- Rear shell of a sewer camera's swivelling module; a separate face with lens and lights closes it.
- Datum: pan axis (y) and lens axis (z, forward), which cross.
- Fork: 43 mm between its sides, less a 0.5 mm thrust washer at each, which lies on a bush set back 0.1 mm: 42.2 mm for the module, end play included; the module swings in a room of 27 mm radius.
- Two trunnions on the pan axis, 9.96 mm in diameter, are bonded 6 mm deep into its sides. They carry up to 0.35 N m; a ribbon enters through one.
- Inside: a camera, 22 × 18 mm, reaching back to z −12.4, and a board of 34 × 27 mm at z 12 to 13.6. The ribbon folds behind the camera.
- Face: joint at z 13.6 on a soft gasket, four M1.6 screws at x ±18.7, y ±15.5.
- 1 bar, sewage, no stray light toward the lens.
- 150 a year.

To fill the swing room, the shell is a drum round the pan axis, 26.5 mm in radius and 42 mm long, cut flat at z 13.6 for the face. It is milled from a block of aluminium 6061 and anodised black against reflections.

One pocket, 36 × 28 mm with corners of 5.5, takes board and camera from the front. Its floor at z −16 leaves 3.6 mm behind the camera for the ribbon, and 2.4 mm of wall at the pocket's edges, where the drum is thinnest.

The end walls are 7 mm thick for the trunnions' sake: 6 mm of bond at 10 mm diameter sees only 0.4 MPa at 0.35 N m. Both holes are reamed in one pass through the drum, so the two bearings line up.

The four M1.6 threads stand beside the pocket's rounded corners, with 3 mm of metal round them. The drum's rims are bevelled 1.2 mm.

The part in build123d (millimetres):

```python
"""Pan housing."""

from build123d import *

PITCH = {1.6: 0.35, 2: 0.4, 2.5: 0.45, 3: 0.5, 4: 0.7, 5: 0.8, 6: 1}  # ISO metric coarse
LEAD = 0.3  # lead-in of seats and shaft ends
SOFT_GASKET_GAP = 0.8
HEAD_D = 78
PAN_BEARING = (10, 15, 3)
MODULE_R = 26.5
MODULE_H = 42
MODULE_BEVEL = 1.2
FACE_BACK = 14.4
MODULE_SPLIT = FACE_BACK - SOFT_GASKET_GAP
MODULE_BAY, MODULE_BAY_R, MODULE_BAY_FLOOR = (36, 28), 5.5, -16
FACE_SCREWS = [(x, y) for x in (-18.7, 18.7) for y in (-15.5, 15.5)]
DOWN = (0, 0, -1)
ON_BASE = (Align.CENTER, Align.CENTER, Align.MIN)


def section(*corners):
    """Half section of a turned piece, as (diameter, z); a third number chamfers that corner."""
    with BuildSketch(Plane.XZ) as sketch:
        Polygon(*[(c[0] / 2, c[1]) for c in corners], align=None)
        for c in corners:
            if len(c) > 2:
                chamfer(sketch.vertices().sort_by_distance((c[0] / 2, c[1], 0))[0], c[2])
    return sketch.sketch


def hole(kind, at, way, d, depth, blind=False, pitch=0, mouth=0, mouth_deep=0, cone=0):
    """Cuts a hole from `at` along `way`: its mouth, a 90 degree cone, the hole proper, and the drill's point."""
    steps = [(0, 0)]
    if mouth_deep:
        steps += [(mouth, 0), (mouth, mouth_deep)]
    if cone:
        steps += [(cone, mouth_deep)] * (cone != mouth or not mouth_deep) + [(d, mouth_deep + (cone - d) / 2)]
    else:
        steps += [(d, mouth_deep)]
    steps += [(d, depth)]
    if blind and kind == "tap":
        core, end = round((d - pitch) * 20) / 20, depth + 2 * pitch
        steps += [(core, depth), (core, end), (0, end + 0.3 * core)]
    else:
        steps += [(0, depth + 0.3 * d * (blind and kind in ("drill", "ream")))]
    place = Plane(at, z_dir=way)
    revolve(place.location * section(*steps), Axis(at, way), mode=Mode.SUBTRACT)


def tapped(at, way, size, depth, blind=True, pitch=None, **mouth):
    hole("tap", at, way, size, depth, blind, pitch or PITCH[size], **mouth)


def reamed(at, way, d, depth, blind=False):
    hole("ream", at, way, d, depth, blind, cone=d + 2 * LEAD)


def lead_in(at, way, d):
    """Bevels the far mouth of a reamed hole."""
    hole("lead", at, way, d, 2 * LEAD, cone=d + 2 * LEAD)


def module_slice(z0, z1):
    """The module's drum between two depths."""
    Cylinder(MODULE_R, MODULE_H, rotation=(90, 0, 0))
    with Locations((0, 0, z0)):
        Box(HEAD_D, HEAD_D, z1 - z0, align=ON_BASE, mode=Mode.INTERSECT)


with BuildPart() as housing:
    module_slice(-MODULE_R - 1, MODULE_SPLIT)
    chamfer(housing.edges().filter_by(GeomType.CIRCLE), MODULE_BEVEL)
    with BuildSketch(Plane.XY.offset(MODULE_BAY_FLOOR)):
        RectangleRounded(*MODULE_BAY, MODULE_BAY_R)
    extrude(amount=2 * MODULE_R, mode=Mode.SUBTRACT)
    reamed((0, MODULE_H / 2, 0), (0, -1, 0), PAN_BEARING[0], MODULE_H)
    lead_in((0, -MODULE_H / 2, 0), (0, 1, 0), PAN_BEARING[0])
    for x, y in FACE_SCREWS:
        tapped((x, y, MODULE_SPLIT), DOWN, 1.6, 5.2)

result = housing.part
```
